Two places in a torque-measuring screwdriver need a removable cross pin: one limits the twist of a sensing ring, the other fixes the sensor's angle. Distances are from the spindle's axis. The housing's flat top is at 10 mm and its bore at 7.5 mm. Each pin drops through a reamed 2 mm hole with a 4 mm seat, 0.9 mm deep. At the first place it enters a 2.5 mm slot in a ring that spans 5 to 7.1 mm, with a journal at 5 mm that it must not touch. At the second it fits a 2 mm slot whose floor is at 5.2 mm. A film covers the flat top, under a circuit board that is screwed down. Peak torque of 75 mN m would put about 12 N sideways on a pin that took it all. Pins must come out upward, with no access from below. Total: 600 a year.

One shape serves both places, which doubles the batch and rules out mixing them up. It is turned from stainless 420, a magnetic grade, so a magnet lifts the pin out and no pulling thread is needed.

The shank is 1.99 mm across: a close slip fit, because its position sets the gap in the overload slot. It is 3.4 mm long under the head, so its tip stops 5.7 mm from the axis. That reaches 1.4 mm into the moving ring, yet clears the journal by 0.7 mm and the other slot's floor by 0.5 mm.

The 12 N acts about 1.1 mm inside the housing's bore and bends the shank with some 17 MPa, which is slight. A 3.4 mm head, 0.8 mm thick, keeps the pin from falling through and lies 0.1 mm below the flat, where the film holds it in.

The model, in build123d:

```python
"""Overload pin. Also the dowel that fixes the angle of the sensor's cage. The circuit board, over the film, keeps it down; a magnet lifts it out to free the sensor.

z = 0 is the tip, 5.7 mm from the spindle's axis; z points outward, to the head.
"""

import math
from build123d import *

CLOSE_SLIP = 0.01  # comes off the hole's size, so that the shank slips in closely
PIN_HOLE = 2  # reamed H7, for overload pin and cage dowel
STOP_SHANK = 3.4
STOP_HEAD_D = 3.4
STOP_HEAD = 0.8


def stepped(steps, edge, inside=False, start=0):
    """The (diameter, z) corners of a stepped shaft or bore, with its outer edges chamfered."""
    way, points = (1 if inside else -1), []
    for k, (d, end) in enumerate(steps):
        rises = [way * (steps[n][0] - d) / 2 if 0 <= n < len(steps) else math.inf for n in (k - 1, k + 1)]
        rear, front = (min(edge, rise / 2) if rise > 0.15 else 0 for rise in rises)
        points += [(d + 2 * way * rear, start), (d, start + rear)] if rear else [(d, start)]
        points += [(d, end - front), (d + 2 * way * front, end)] if front else [(d, end)]
        start = end
    return points


def half_section(outside, inside=None):
    """The sketch that is revolved about z; without a bore it is solid."""
    inside = inside or [(0, outside[0][1]), (0, outside[-1][1])]
    with BuildSketch(Plane.XZ) as sketch:
        Polygon(*[(d / 2, z) for d, z in outside + inside[::-1]], align=None)
    return sketch.sketch


STOP_OUTSIDE = [(PIN_HOLE - CLOSE_SLIP, STOP_SHANK), (STOP_HEAD_D, STOP_SHANK + STOP_HEAD)]
SMALL_EDGE = 0.2

with BuildPart() as pin:
    revolve(half_section(stepped(STOP_OUTSIDE, SMALL_EDGE)), Axis.Z)

result = pin.part
```
